Stacked 30 mm deep, these sheets form the moving core of a linear motor; 30,000 are needed a year. Measure x from the middle and height from the tooth tips, which run 1 mm above magnets of 10 mm pole pitch at up to 2 m/s. Twelve coils sit at 11.67 mm pitch, each 4.9 mm wide inside, with 3.2 mm of winding, between heights 0.5 and 14.5. The back, at height 24, bears on the carriage. Three T-shaped keys at x −41, 0 and 41 have a 7 mm stem and an 11 × 2.5 mm head, which pulls up under lips at height 22. A 2 mm earth pin passes at x 72, height 10. A 1 mm circuit board lies at height 2.5 and enters the core's end as far as x 72.5.

Thirty thousand identical sheets a year pay for a die. At 2 m/s a 20 mm magnetic period gives 100 Hz, so 0.5 mm M400-50A is thin enough. The strip carries a bonding varnish, and the stack needs no rivets.

The teeth are 4.6 mm wide, 0.3 mm under the coil's opening, and straight, so finished coils push on from the tips. The slots between them are 7.07 mm and take two coil sides. A 9 mm yoke joins the teeth; 4.2 mm of it remains under each T-slot.

An unwound tooth of 4 mm closes each end, with its outer corner chamfered 2 × 1.2 mm to soften the pull as the core's end passes the poles. A notch 1.1 mm high and 1.5 mm deep takes the board's edge. The pin's hole has a bare cut edge in every sheet, so one pin earths them all.

The model, in build123d:

```python
"""Lamination."""

from build123d import *

POLE = 10
TEETH = 12
TOOTH_PITCH = 14 * POLE / TEETH
TOOTH_W, TOOTH_H, YOKE_H, END_TOOTH = 4.6, 15, 9, 4
LAM_T = 0.5
CORE_L = TEETH * TOOTH_PITCH + 2 * END_TOOTH
CORE_H = TOOTH_H + YOKE_H
KEY_X = (-41, 0, 41)
KEY_STEM = 7
KEY_HEAD = (11, 2.5)
KEY_LIP = 2
KEY_PLAY = 0.1
CORE_PIN, CORE_PIN_AT = (2, 34), (CORE_L / 2 - END_TOOTH / 2, 10)  # earths every lamination by the bare edge of its hole
BOARD = (28, 30, 1)
BOARD_Z = 2.5
BOARD_IN = 1.5


def row(pitch, count):
    return [(k - (count - 1) / 2) * pitch for k in range(count)]


def rounded(corners):
    """A face inside corners (u, v, radius)."""
    with BuildSketch(mode=Mode.PRIVATE) as outline:
        Polygon(*[corner[:2] for corner in corners], align=None)
        for radius in sorted({r for *_, r in corners if r}):
            spots = [Vector(u, v) for u, v, r in corners if r == radius]
            fillet([v for v in outline.vertices() if any((Vector(v) - s).length < 1e-6 for s in spots)], radius)
    return outline.sketch


def lamination_outline():
    """The comb as (x, y, corner radius), y being the height from the tooth tips: wound teeth, chamfered end teeth with a seat for the Hall board, T-slots in the back."""
    end, inner, root, tip = CORE_L / 2, CORE_L / 2 - END_TOOTH, 0.4, 0.25
    seat = BOARD_Z + BOARD[2] + 0.1
    right = [(inner, TOOTH_H, root), (inner, 0, tip), (end - 2, 0, 0), (end, 1.2, 0), (end, BOARD_Z, 0), (end - BOARD_IN, BOARD_Z, 0),
             (end - BOARD_IN, seat, 0), (end, seat, 0), (end, CORE_H, 1)]
    teeth = [corner for x in row(TOOTH_PITCH, TEETH) for corner in
             ((x - TOOTH_W / 2, TOOTH_H, root), (x - TOOTH_W / 2, 0, tip), (x + TOOTH_W / 2, 0, tip), (x + TOOTH_W / 2, TOOTH_H, root))]
    stem, head, lip = KEY_STEM / 2 + KEY_PLAY, KEY_HEAD[0] / 2 + 3 * KEY_PLAY, CORE_H - KEY_LIP
    slot = [(stem, CORE_H, tip), (stem, lip, tip), (head, lip, tip), (head, lip - KEY_HEAD[1] - 0.3, tip)]
    slots = [corner for x in reversed(KEY_X) for corner in
             (*[(x + u, v, r) for u, v, r in slot], *[(x - u, v, r) for u, v, r in reversed(slot)])]
    return teeth + right + slots + [(-x, z, r) for x, z, r in reversed(right)]


with BuildPart() as lamination:
    with BuildSketch():
        add(rounded(lamination_outline()))
        with Locations(CORE_PIN_AT):
            Circle(CORE_PIN[0] / 2, mode=Mode.SUBTRACT)
    extrude(amount=LAM_T)

result = lamination.part
```
